Please design the case of the drive that swings a robot's leg sideways; 60 a year, for indoor use.

Datum: drive axis and front face; the case is 48 mm long. Inside, from the front: bearing 76 x 8, ring gear 76 x 13 with four round keys 1.5 proud, stator 74 x 18 centred 33 deep, and a 26 mm rotor bearing at the rear wall. The retaining ring has eight M3 screws on 82. Behind sit a 64 mm circuit board and a cover with four M3 on the same circle. The board takes three M2.5 screws on 54; the cover is centred by its 72 mm recess. Three motor leads of 2.2 mm and a thermistor's of 1.2 come to the board through the rear wall, 31 mm from the axis. So does the lead of a 43 mm encoder ring that lies on the wall, with its connector, 20 mm from the axis.

The case hangs on a disc whose face is 46 mm from the axis, at mid-length. The disc's hexagonal socket, 41 over flats, takes 10.5 mm. Four M5 screws, in pairs 11 apart and 5.8 from the face, come through the two walls that face 60 degrees either side of the output direction. 120 N m twists this joint.

A cable 8.3 mm wide comes through the socket and must reach the rear. The next link hangs at right angles to the disc's direction, its top 53 mm from the axis; it swings 60 degrees away from the disc and 12 towards it.

The socket's 120 N m has to enter a thin-walled case, so plug and case are one piece, milled from 7075.

The outside is an octagon of 92 mm over flats. Its corners reach 49.8 mm and clear the next link by 3 mm. The M3 screws stand in those corners, where there is most metal round the bore. Towards the disc the flat is widened from 38 to 56 mm to give a broad seat. The seat's two corners reach 53.9 mm, but the next link swings only 12 degrees towards them and its top stays 16 mm clear.

The plug is a hexagon, 10.5 mm long. Two flats are at full size and the M5 screws pull them against the socket; the other four are set back 0.1 mm so that they can't hold it off. That leaves no play under reversing torque.

A 14 mm bore through the plug and a 9.5 mm groove lead the cable to the rear. The groove leaves 3 mm over the stator's seat, but only 0.5 mm at the tip of one key, which must be watched in milling.

The rear wall is 3 mm thick. Three pads, 2.5 mm high, hold the board off it.

The model, in CadQuery:

```python
"""Hip roll case: an octagonal case that stands sideways in a collar, the disc that carries it, which lies toward +x."""

import math
import cadquery as cq

PITCH = {3: 0.5, 5: 0.8}
LEAD_IN = 0.5
SLIP = 0.04
CORNER = 4.2  # inside corners of milled pockets

EIGHT, SIX = tuple(22.5 + 45 * k for k in range(8)), (0, 60, 120, 180, 240, 300)

# The medium drive. Its origin is the middle of the case's front face, the output points to +z, the cable comes in from +x.
BORE = 76  # outside of the crossed-roller bearing and of the reducer
GEARS = 13  # length of the reducer
LENGTH = 48  # front face to the back of the rear wall
STACK = 18
TIE_PCD = 82
CAVITY = 72  # room for the driver board
LEADS = 30.9  # radius of the holes for the motor's leads

RACE_WIDTH = 8  # THK RA6008
ROTOR_BEARING = (17, 26, 5)  # ISO 15, 6803
WAVE_WASHER = 1  # behind the rear bearing: fitted height
STATOR_STEP = 1  # the stator's seat lies this much inside the reducer's
REAR_WALL = 3
KEY_RADIUS, KEY_HEIGHT = 4.2, 1.5  # four keys on the ring gear
TIE = 3
KEEP_SCREW = 10
READER_LEAD = (6.5, 19.75, 330)  # the hole for the encoder's lead: diameter, radius, angle
TIE_SEAT = 1.2
PAD_HEIGHT, PAD_WIDTH, PAD_RADIUS, PAD_ANGLES = 2.5, 7, 27, (60, 180, 300)
LEAD_HOLE = 3.8
PHASE_ANGLES = (134, 120, 106)
THERMISTOR_ANGLE = 163
LEG_FLATS = 92
PULL_IN = 7.5
PLUG_PLAY = 0.1
LEG_SLOT = 9.5

# The plug that stands in the hip pitch drive's collar
PLUG = 41  # the hexagon, over its flats
PLUG_LENGTH = 10.5
PULL = (5, (-5.5, 5.5))  # screws that draw the plug against its socket: thread, places along a flat
COLLAR_HEIGHT = 12.5
SCREWS_AT = 6.7  # height of the radial screws
PULLED_FLATS = (30, 150)
HIP_PAD = (46, 56)


def polar(radius, angle):
    return radius * math.cos(math.radians(angle)), radius * math.sin(math.radians(angle))


def circle_of(diameter, angles):
    return [polar(diameter / 2, a) for a in angles]


def octagon(flats):
    return [polar(flats / 2 / math.cos(math.pi / 8), a) for a in EIGHT]


def hexagon(flats, play=0, bearing=()):
    """Corners on x; all flats but those that bear are set back by the play."""
    reach = {angle + 30: flats / 2 - play * (angle + 30 not in bearing) for angle in SIX}
    corners = []
    for angle in SIX:
        a, b = reach[(angle - 30) % 360], reach[angle + 30]
        x, y = (a + b) / math.sqrt(3), b - a
        corners.append(polar(math.hypot(x, y), angle + math.degrees(math.atan2(y, x))))
    return corners


def tapped(plane, spots, thread, depth):
    """A blind thread, with the tap drill's hole below it."""
    core = thread - PITCH[thread]
    drilled = cq.Workplane(plane).pushPoints(spots).circle(core / 2).extrude(-depth - 3 * PITCH[thread])
    return drilled.union(cq.Workplane(plane).pushPoints(spots).circle(thread / 2).extrude(-depth))


def drive_room():
    """What is cut out of a case: seats from the front, and holes for the leads in the rear wall."""
    floor, motor_front = REAR_WALL - LENGTH, -RACE_WIDTH - GEARS
    stator, seat = BORE / 2 - STATOR_STEP, ROTOR_BEARING[1] / 2
    ledge = (motor_front + floor) / 2 - STACK / 2
    bottom = floor - 1 - WAVE_WASHER
    room = (
        cq.Workplane("XZ")
        .polyline([
            (0, 0), (BORE / 2 + LEAD_IN, 0), (BORE / 2, -LEAD_IN), (BORE / 2, motor_front),
            (stator, motor_front), (stator, ledge), (stator - 1.2, ledge), (stator - 1.2, floor),
            (seat + 3, floor), (seat + 3, floor + 4), (seat + LEAD_IN, floor + 4), (seat, floor + 4 - LEAD_IN),
            (seat, bottom), (seat - 1.6, bottom), (seat - 1.6, -LENGTH), (0, -LENGTH),
        ])
        .close()
        .revolve(360, (0, 0, 0), (0, 1, 0))
    )
    keys = (
        cq.Workplane("XY")
        .polarArray(BORE / 2 + KEY_HEIGHT - KEY_RADIUS, 0, 360, 4)
        .circle(KEY_RADIUS)
        .extrude(motor_front)
    )
    rear = cq.Workplane("XY", origin=(0, 0, -LENGTH))
    reader_lead = rear.pushPoints([polar(*READER_LEAD[1:])]).circle(READER_LEAD[0] / 2).extrude(REAR_WALL)
    leads = (
        rear.pushPoints(circle_of(2 * LEADS, (*PHASE_ANGLES, THERMISTOR_ANGLE)))
        .circle(LEAD_HOLE / 2)
        .extrude(REAR_WALL)
    )
    return room.union(keys).union(reader_lead).union(leads)


flats = LEG_FLATS
bore = 14

(reach, width), corners = HIP_PAD, octagon(flats)
foot = flats / math.sqrt(2) - width / 2
case = (
    cq.Workplane("XY")
    .polyline([(reach, -width / 2), (reach, width / 2), (foot, width / 2), *corners[1:7], (foot, -width / 2)])
    .close()
    .extrude(-LENGTH)
    .edges("|Z")
    .filter(lambda e: abs(e.Center().x - foot) < 0.01)
    .fillet(CORNER + 1)
)

# A hexagonal plug, with the cable's bore and threads for the collar's radial screws
seat = cq.Workplane("YZ", origin=(reach, 0, -LENGTH / 2))
plug = (
    seat.polyline(hexagon(PLUG, PLUG_PLAY, PULLED_FLATS))
    .close()
    .extrude(PLUG_LENGTH)
    .edges("|X")
    .fillet(CORNER + 0.4)
    .faces(">X")
    .edges()
    .chamfer(LEAD_IN)
    .cut(seat.circle(bore / 2).extrude(PLUG_LENGTH))
)
for angle in PULLED_FLATS:
    y, z = polar(1, angle)
    flat = cq.Plane(
        origin=(reach + COLLAR_HEIGHT - SCREWS_AT, y * PLUG / 2, z * PLUG / 2 - LENGTH / 2),
        xDir=(1, 0, 0),
        normal=(0, y, z),
    )
    plug = plug.cut(tapped(flat, [(0, offset) for offset in PULL[1]], PULL[0], PULL_IN + 1.5))
case = case.union(plug)

# Cable way to the drive's cover
groove = (
    cq.Workplane("YZ", origin=(BORE / 2 + 2, 0, -LENGTH))
    .slot2D(LENGTH + LEG_SLOT, LEG_SLOT, 90)
    .extrude(reach + COLLAR_HEIGHT - BORE / 2 - 2)
)
case = case.cut(groove).cut(drive_room())

# Pads that carry the board and lead in what closes the back
board = cq.Workplane("XY", origin=(0, 0, -LENGTH - PAD_HEIGHT))
pad_end = CAVITY / 2 + 2
pads = (
    board.polarArray((PAD_RADIUS + pad_end) / 2, PAD_ANGLES[0], 360, 3)
    .slot2D(pad_end - PAD_RADIUS + PAD_WIDTH, PAD_WIDTH)
    .extrude(PAD_HEIGHT)
    .intersect(board.circle(CAVITY / 2 - SLIP).extrude(PAD_HEIGHT))
)
pad_holes = board.pushPoints(circle_of(2 * PAD_RADIUS, PAD_ANGLES)).circle(2.5 / 2).extrude(PAD_HEIGHT + REAR_WALL)
case = case.union(pads).cut(pad_holes)

# Threads for ring and cover
front = cq.Plane(origin=(0, 0, 0), xDir=(1, 0, 0), normal=(0, 0, 1))
back = cq.Plane(origin=(0, 0, -LENGTH), xDir=(1, 0, 0), normal=(0, 0, -1))
cover_angles = EIGHT[1:3] + EIGHT[5:7]
case = case.cut(tapped(front, circle_of(TIE_PCD, EIGHT), TIE, KEEP_SCREW - TIE_SEAT + 1.5))
case = case.cut(tapped(back, circle_of(TIE_PCD, cover_angles), TIE, 9.5))

# Shallow holes in the outer flats
case = case.cut(
    cq.Workplane("YZ", origin=(-flats / 2, 0, -25)).rarray(16, 22, 2, 2).circle(3.2 / 2).extrude(1)
)
for angle in (135, 225):
    flat = cq.Plane(
        origin=(*polar(flats / 2, angle), -LENGTH / 2),
        xDir=(0, 0, 1),
        normal=(*polar(1, angle), 0),
    )
    case = case.cut(cq.Workplane(flat).circle(4.2 / 2).extrude(-1))

result = case
```
